Job: hold two charging strips on the back of a serving robot and keep them insulated from its steel cover. They carry 5 A at 29.2 V.

Take the block's centre as datum, x sideways, z up. The strips are 100 × 10 mm, level, at z ±12. Each is held by M4 screws at x ±30, which pass through brass sleeves 6 mm in outside diameter and 6 mm long; the sleeves carry the current and must be clamped metal to metal. Behind the block the cover has a window of 100 × 40 mm, which the block must close with a seal, and M4 nuts at x ±61, z 0.

A dock presses on each strip with 10 N. Spills and cleaners reach the face. Yearly need: 600.

Acetal insulates, takes up little water and stands wiping. The block has no feature that isn't a through cut, so it is laser-cut from sheet. The strips must bear on the sleeves, or the plastic creeps and loosens the joint. Acetal sheet sold as 6 mm, the length of the sleeves, is usually a few tenths thicker, so the strips would bear on plastic. The sheet is therefore planed to 5.75 ± 0.05 mm before it is cut; the sleeves then stand 0.2–0.3 mm proud, and sealant under the strips fills the gap.

The outline is 140 × 48 mm with 8 mm corners. It laps the cover's window by 20 mm at each end, where the fixing screws go, and by 4 mm above and below for the seal.

Four holes of 6.3 mm give the sleeves 0.3 mm of play; the two fixing holes are 4.5 mm. Their screws sit 11 mm beyond the strips' ends, and 14 mm of bare plastic separates the strips, so a drop of water does not bridge them easily.

CAD program (OpenSCAD, mm):

```openscad
// Contact insulator. It is drawn lying flat: the brief's z is y here, and z = 0 is the face toward the cover.

$fn = 96;

CLEAR_M4 = 4.5;  // clearance hole, ISO 273 medium
DOCK_W = 140;
DOCK_H = 48;
DOCK_R = 8;
DOCK_T = 5.75;  // +/- 0.05, planed from 6 mm sheet, so that the 6 mm sleeves stand proud
DOCK_SCREW_X = 61;
STRIP_PITCH = 24;
STRIP_SCREW_X = 30;
SLEEVE_D = 6;  // the contact screws clamp through brass, which carries the current

function grid(dx, dy) = [for (i = [-1, 1], j = [-1, 1]) [i * dx / 2, j * dy / 2]];

function pair(dx, dy) = [for (i = [1, -1]) [i * dx / 2, i * dy / 2]];

STRIP_SCREWS = grid(2 * STRIP_SCREW_X, STRIP_PITCH);

module circles(d, spots = [[0, 0]]) {
    for (p = spots)
        translate(p) circle(d = d);
}

// Rectangle with corners of r.
module rounded_rectangle(w, h, r) {
    offset(r = r) square([w - 2 * r, h - 2 * r], center = true);
}

linear_extrude(DOCK_T)
    difference() {
        rounded_rectangle(DOCK_W, DOCK_H, DOCK_R);
        circles(CLEAR_M4, pair(2 * DOCK_SCREW_X, 0));
        circles(SLEEVE_D + 0.3, STRIP_SCREWS);
    }
```
